Two gear wheels at the side of a robot's wrist run in oil behind this cover. With the first wheel's axis as datum, the second lies at x = 98 mm, and each turns in a round room 106 mm across. The housing's flat face has a smooth oval outline from x = −94 to 160 and 88 mm to either side at its widest; at x = 160 it is cut off by a straight edge 92 mm long. It has eight M5 threads at (−68, ±38), (0, ±70), (75, ±57) and (148, ±37). The shafts end 4 mm below the face. The joint is closed with liquid sealant and must keep oil in and water jets out. The arm may brush past fixtures, so nothing should stand proud. 2,000 wrists a year need one each.

Nothing behind the face reaches it, so a plain 10 mm plate with a flat inside is enough.

It is sand-cast in A356. The pattern gives the curved outline, the slight draft of the sides and the sloping outer rim directly, so no profile has to be milled. Only the seat is faced, which the sealant needs, and the holes are drilled.

The outline follows the housing. At the tight end, x = 160, the land beside the second wheel's room is about 9 mm wide, and the screws at (148, ±37) stand close to it.

The eight 5.5 mm holes are counterbored 10.5 mm wide and 6 mm deep. The 5 mm screw heads then lie 1 mm below the surface, and 4 mm of metal stay under them. Paint protects the outside.

The part in CadQuery (millimetres):

```python
"""Oval cover."""

import cadquery as cq

CLEAR = {5: 5.5}
HEAD = {5: (8.5, 4)}

OVAL = ((160, -46), (100, -66), (55, -74), (0, -88), (-62, -66), (-94, 0), (-62, 66), (0, 88), (55, 74), (100, 66), (160, 46))
OVAL_SCREWS = [(x, s * y) for x, y in ((-68, 38), (0, 70), (75, 57), (148, 37)) for s in (-1, 1)]
SCREW = 5
GRIP = 4
OVAL_THICK = 10


def oval(z, grow=0):
    """The outline of the swing housing's gear case."""
    points = [(x + (grow if x == OVAL[0][0] else grow * x / 94 * (x < 0)), y * (1 + grow / 80)) for x, y in OVAL]
    return cq.Workplane("XY", origin=(0, 0, z)).spline(points).close().val()


def oval_skin():
    sections = ((-3, 1), (OVAL_THICK - 4, 0), (OVAL_THICK - 1, -1.5), (OVAL_THICK, -4))
    return cq.Workplane(obj=cq.Solid.makeLoft([oval(z, grow) for z, grow in sections], True))


seat = cq.Workplane("XY", origin=(33, 0, -8)).box(290, 200, 8, centered=(True, True, False))

cover = (
    oval_skin()
    .cut(seat)
    .copyWorkplane(cq.Workplane("XY", origin=(0, 0, OVAL_THICK)))
    .pushPoints(OVAL_SCREWS)
    .cboreHole(CLEAR[SCREW], HEAD[SCREW][0] + 2, OVAL_THICK - GRIP)
)

result = cover
```
